- 80 a year, for a rock breaker's turning table. A pair holds the lower pin of the cylinder that lifts the boom.
- Measured from the slewing axis and the table's top face, the pin's axis is 515 mm ahead and 111 mm up. The pin is 75.85 mm.
- The cylinder's eye is 100 mm wide with a 2 mm shim gap each side, so the inner faces stand 104 mm apart.
- Behind the lugs a cross web shows its front face at 370 mm ahead and rises 361 mm. The table's edge is at a radius of 560 mm. The slewing ring's M20 bolts have their threads right through the table, on a 1078 mm circle, every 10° from dead ahead.
- A keeper plate with two M12 screws, 72 mm apart, holds the pin; its line is 51 mm from the pin's axis, on the web's side.
- Each lug takes 160 kN of push or 93 kN of pull. The cylinder points from 17° below level to 82° above it.

The push swings from almost level to almost straight down, so the lug needs backing on two sides. I shape it to sit on the table and butt against the web, and weld it to both.

It is cut from 31.75 mm S355 plate and bored to 76.05 mm. With 1 mm chamfers, 160 kN bears on 75.85 × 29.75 mm, which is 71 MPa. An 85 mm radius round the pin leaves 47 mm of steel outside the bore.

The foot runs from the web to 540 mm ahead. That stops about 14 mm short of the table's edge and leaves a ledge for the weld. On each lug's outer side, though, a ring bolt's thread comes right up to the plate, 521 to 541 mm ahead, and a fillet there would run into it. So the outer fillet must end at 510 mm ahead, and the front one mustn't turn that corner. The rounded nose overhangs the edge, where nothing is in its way. At the back the plate climbs 196 mm up the web, so the level push goes into the web over a long seam. The keeper's threads are blind, 19 mm deep.

CAD program (CadQuery, mm):

```python
"""Turret lug. x runs ahead from the slewing axis and y up from the pedestal's top, so the table's top face lies at y = 354.1."""

import math
import cadquery as cq

PLATE_32 = 31.75
PLATE_38 = 38.1
LIFT_BASE = (515, 465)  # boom cylinder: on the turret
PIN_BORE = 76.05
KEEPER_W = 42
KEEPER_FLAT = 30
KEEPER_PITCH = 72
BASE_H = 210
SEAT_STOCK = 4  # is faced off the foot and both seats of the slewing ring after welding and stress relief, which leaves them flat within 0.15
TABLE_T = PLATE_38 - SEAT_STOCK
RING_H = 110
TABLE_Z = BASE_H + RING_H
TABLE_TOP = TABLE_Z + TABLE_T
WEB_FRONT = 370
TURRET_LUG_R = 85
PITCH = {6: 1, 8: 1.25, 10: 1.5, 12: 1.75, 16: 2, 20: 2.5, 24: 3}
KEEPER_TURN = 200
KEEPER_SCREWS = [(KEEPER_FLAT + KEEPER_W / 2, s * KEEPER_PITCH / 2) for s in (-1, 1)]

# The sloping front edge runs tangent into the round head
toe = (LIFT_BASE[0] + 25, TABLE_TOP)
dx, dy = LIFT_BASE[0] - toe[0], LIFT_BASE[1] - toe[1]
heading = math.atan2(dy, dx) - math.asin(TURRET_LUG_R / math.hypot(dx, dy))
tangent = (
    LIFT_BASE[0] + TURRET_LUG_R * math.sin(heading),
    LIFT_BASE[1] - TURRET_LUG_R * math.cos(heading),
)
head_top = LIFT_BASE[1] + TURRET_LUG_R

lug = (
    cq.Workplane("XY")
    .moveTo(WEB_FRONT, TABLE_TOP)
    .lineTo(*toe)
    .lineTo(*tangent)
    .tangentArcPoint((LIFT_BASE[0], head_top), relative=False)
    .lineTo(WEB_FRONT, head_top)
    .close()
    .extrude(PLATE_32)
)

# The bored and chamfered seat of the pin
bore = cq.Workplane("XY", origin=(*LIFT_BASE, 0)).circle(PIN_BORE / 2).extrude(PLATE_32)
lug = lug.cut(bore).edges(cq.selectors.RadiusNthSelector(0)).chamfer(1)

# The two tapped holes beside the pin, with their threads and drill points
tap, tap_depth = 12, 19
core = round(tap - PITCH[tap], 1)
drilled = tap_depth + 3 * PITCH[tap]
tapped = (
    cq.Workplane("XZ")
    .polyline([
        (0, 0),
        (tap / 2, 0),
        (tap / 2, -tap_depth),
        (core / 2, -tap_depth),
        (core / 2, -drilled),
        (0, -drilled - 0.3 * core),
    ])
    .close()
    .revolve(360, (0, 0), (0, 1))
    .val()
)
keeper_holes = (
    cq.Workplane("XY", origin=(*LIFT_BASE, PLATE_32))
    .transformed(rotate=(0, 0, KEEPER_TURN))
    .pushPoints(KEEPER_SCREWS)
    .eachpoint(lambda loc: tapped.moved(loc), useLocalCoordinates=True)
)
lug = lug.cut(keeper_holes)

result = lug
```
